Warm cooling water leaves a diffusion pump through this fitting, which stands square on the outside of a vertical 139.7 mm steel pipe and turns the flow from a copper tube into the user's hose. The tube is 9.53 mm outside and comes in at right angles to the fitting's axis, its centre 9.5 mm above the pipe's surface and its end 6.5 mm short of that axis; the hose has a G 1/4 male thread and seals with a flat washer. Flow is 6 L/min at up to 56 °C and 6 bar, and one is fitted to each of 60 pumps a year.

Brass C360 suits a small threaded water fitting: it cuts cleanly, does not rust and can be silver brazed to both copper tube and steel pipe. It is turned, tapped and then drilled across, and its foot is hollowed with a fly cutter.

The foot is 24 mm in diameter for the sake of the tube's seat. Beside the 11.8 mm bore it leaves 6.1 mm of seat, where the 20 mm stem would leave 4.1 mm. The tube enters 5.5 mm and so stops just short of the bore, and the 9.65 mm seat gives it 0.06 mm all round for braze.

The foot is hollowed to fit the pipe. A flat foot touches along a line only, and at its sides the gap grows to 69.85 − √(69.85² − 12²) = 1.04 mm, where silver braze wants about 0.1 mm. The hollow runs along the pipe at a radius of 69.95 mm, with its crown 9.4 mm from the tube's centre, which leaves 0.1 mm all over. Three punch marks in the hollow, with burrs 0.1 mm high, keep that gap. The hollow is turned to suit the tube, which, seen from the hose with the pump upright, leaves to the right and falls at 24.5° to the horizontal. The foot's sides reach 0.9 mm past the pipe's crown, so the fitting is slid on before the tube is soldered to the pipe, with the tube's end sprung 1 mm outward.

The bore ends 2.4 mm above the hollow's crown, drill point included, so the water is closed off from the pipe. At the other end the G 1/4 thread is 13 mm deep, and the end is faced flat for the washer. The wall round the thread is 3.4 mm, which 6 bar stresses to 0.6 × 13.2 / (2 × 3.4) = 1.2 MPa. Overall length is 44.9 mm, of which 44 mm stands above the pipe's crown.

CAD program (OpenSCAD, mm):

```openscad
// Outlet socket.

$fn = 96;

SMALL_SEAT = 9.65;
SOCKET_L = 44;
SOCKET_CROSS = 9.5;
SOCKET_DEEP = 38;
SOCKET_SIDE = 9;
SOCKET = [[12, -1.1], [12, 25], [11, 26], [10, 26], [10, SOCKET_L - 0.3], [9.7, SOCKET_L]];
G_1_4 = [13.16, 1.337, 13];
SOCKET_BORE = 11.8;
PIPE_D = 139.7;    // its surface touches z = 0
BRAZE = 0.1;       // gap under the foot, kept by three punch marks that are left out here
TUBE_FALL = 24.5;  // degrees from the horizontal, with the pump upright
eps = 0.01;

// Revolves rows of [radius, height], listed upward, into a solid piece.
module turned(outside) {
    rotate_extrude()
        polygon(concat(
            [[0, outside[0][1]]],
            outside,
            [[0, outside[len(outside) - 1][1]]]
        ));
}

// What a twist drill takes out, downward from z = 0.
module drilled(d, depth) {
    rotate_extrude()
        polygon([[0, -depth - 0.3 * d], [d / 2, -depth], [d / 2, eps], [0, eps]]);
}

seat = SMALL_SEAT;

difference() {
    turned(SOCKET);
    translate([0, 0, SOCKET_L]) {
        drilled(SOCKET_BORE, SOCKET_DEEP);
        translate([0, 0, -G_1_4[2]])
            cylinder(d = G_1_4[0], h = G_1_4[2] + eps);  // G 1/4
    }
    translate([SOCKET[0][0], 0, SOCKET_CROSS])
        rotate([0, 90, 0])
            drilled(seat, SOCKET_SIDE);
    // The foot's hollow, along the pipe.
    translate([0, 0, -PIPE_D / 2])
        rotate([90, 0, TUBE_FALL])
            cylinder(d = PIPE_D + 2 * BRAZE, h = 40, center = true, $fn = 360);
}
```
